Six of these hold a 0.69 N rover on a vertical wall, pressed on by only 0.9 N of thrust. Grip on clean paint and glass is the whole job: 0.76 is the least friction that holds, and I want 1.0 or more.

The wheel gives a drum 44 across and 8.9 wide, between flanges 45.4 across. The drum has 18 oval holes, 4.2 x 6.6. The middle axle stands 25 above the floor, the front and rear axles 0.46 higher, and the next axle on the same side is 52.8 away. A middle tyre carries up to 0.8 N on the floor. It must follow the texture of wall paint and leave no marks, and it takes the first blow in many falls. It has to go on by hand and not creep round the drum. Plan for 1,200,000 a year.

With so little force pressing it on, the tyre must be soft enough to settle into the paint. I choose a foam, EPDM sponge rubber, bought to a friction of at least 1.0. That leaves about 30 % in hand over 0.76; dust will eat into it, so each batch needs a grip test.

The shape is a plain ring, 50 outside and 8.9 wide, which fills the seat. It can be sliced from ground tube, so it needs no mould and has no parting line across the tread.

The bore is 42.8, which stretches 1.2 over the drum. That holds the ring without glue and presses it into the oval holes, against creep. The wall is 3.6 thick and stands 2.3 above the flanges, so the hard rims stay off the surface. Stretching adds up to 1 to the outside diameter, which still leaves 1.8 to the next tyre.

The model, in build123d:

```python
"""Tyre."""

from build123d import *

TYRE_D = 50
WHEEL_W = 12.9
RING_FACE = 2.6
WHEEL_WALL = 0.7
DRUM_R = 22
TYRE_Z = RING_FACE + WHEEL_WALL
TYRE_W = WHEEL_W - WHEEL_WALL - TYRE_Z
TYRE_STRETCH = 1.2  # on the diameter; the foam grips the drum and keys into its holes

with BuildPart() as tyre:
    with BuildSketch():
        Circle(TYRE_D / 2)
        Circle(DRUM_R - TYRE_STRETCH / 2, mode=Mode.SUBTRACT)
    extrude(amount=TYRE_W)

result = tyre.part
```
